A ring magnet, 7 × 3.5 × 3 mm, latches this pipette's plunger after a full press. Its holder must raise the pull to about 15 N, against a 6.4 N return spring. Heights are from the handle's shoulder, which has a 12.2 mm opening.

- It rests there inside a 14.1 mm recess, and rises 3 mm with the latched plunger.
- A brass sleeve, 8 mm bore and 13.6 mm long, slides round it and lands at 0.8 mm. The steel keeper on the sleeve's top must clear the holder by 0.05 mm, the magnet by 0.10 mm.
- A spring, 13.2 mm outside, 11.8 inside, stands at 0.8 mm.
- The 3 mm plunger rod runs through a 3 × 6 × 2 cup seal and a 5.9 × 1.5 guide bush under the magnet.
- A 5 × 8 × 2 mm cup seal closes the sleeve's bore.

Thumb load: 30 N. Yearly need: 20,000.

To strengthen the magnet, the holder is a pot of magnetic steel that leads the flux round to the keeper. I use 430 stainless, turned. The rim, foot and magnet pocket are cut in one set-up, because they set the gap: the rim stands 13.55 mm above the foot's upper face, 0.05 mm short of the sleeve. The 15 N is an estimate, to be measured on first samples.

The pocket is 7.1 mm across and 3.05 mm deep, so the magnet sits 0.05 mm below the rim. The pot's wall is (7.94 − 7.1) / 2 = 0.42 mm, all that the 8 mm sleeve leaves.

Below the magnet, a 6 mm bore takes bush and rod seal; then 3.4 mm clears the rod. The outer seal's groove has a 5 mm root, so it must lie below that bore, with 0.8 mm of metal between.

The 13.6 mm foot spans the handle's opening and carries the spring.

The model, in build123d:

```python
"""Magnet holder, upright on the plunger's axis. The handle's shoulder, where its foot rests, is at Z = 2.6, not 0."""

from build123d import *

BLOWOUT = 3
CYLINDER_END = 2.6
HOME = 20
GROOVE_W = 2.3
FLANGE_D = 13.6
HOLDER_D, FOOT_H, HOLDER_GROOVE_D, HOLDER_GROOVE_Z, GLAND_D, GUIDE_H = 7.94, 0.8, 5, 4.4, 6, 1.5
MAGNET_D = 7
MAGNET_H = 3
RECESS = 0.05
POLE_GAP = 0.05
POLE_Z = HOME - BLOWOUT - POLE_GAP
MAGNET_Z = POLE_Z - RECESS - MAGNET_H
GLAND_Z = MAGNET_Z - GUIDE_H - GROOVE_W


def turned(*profile, mode=Mode.ADD, start=0, arc=360):
    """Revolves an outline of (radius, z) about Z."""
    with BuildSketch(Plane.XZ.rotated((0, 0, start))) as outline:
        Polygon(*profile, align=None)
    return revolve(outline.sketch, Axis.Z, arc, mode=mode)


r, root, pot, foot, groove = HOLDER_D / 2, HOLDER_GROOVE_D / 2, MAGNET_D / 2 + 0.05, CYLINDER_END + FOOT_H, CYLINDER_END + HOLDER_GROOVE_Z
with BuildPart() as holder:  # latched, it rises with the plunger; freed, the blow-out spring takes it down again
    turned((1.7, CYLINDER_END), (FLANGE_D / 2, CYLINDER_END), (FLANGE_D / 2, foot), (r, foot), (r, groove), (root, groove), (root, groove + GROOVE_W), (r, groove + GROOVE_W),
           (r, POLE_Z), (pot, POLE_Z), (pot, MAGNET_Z), (GLAND_D / 2, MAGNET_Z), (GLAND_D / 2, GLAND_Z), (1.7, GLAND_Z))

result = holder.part
```
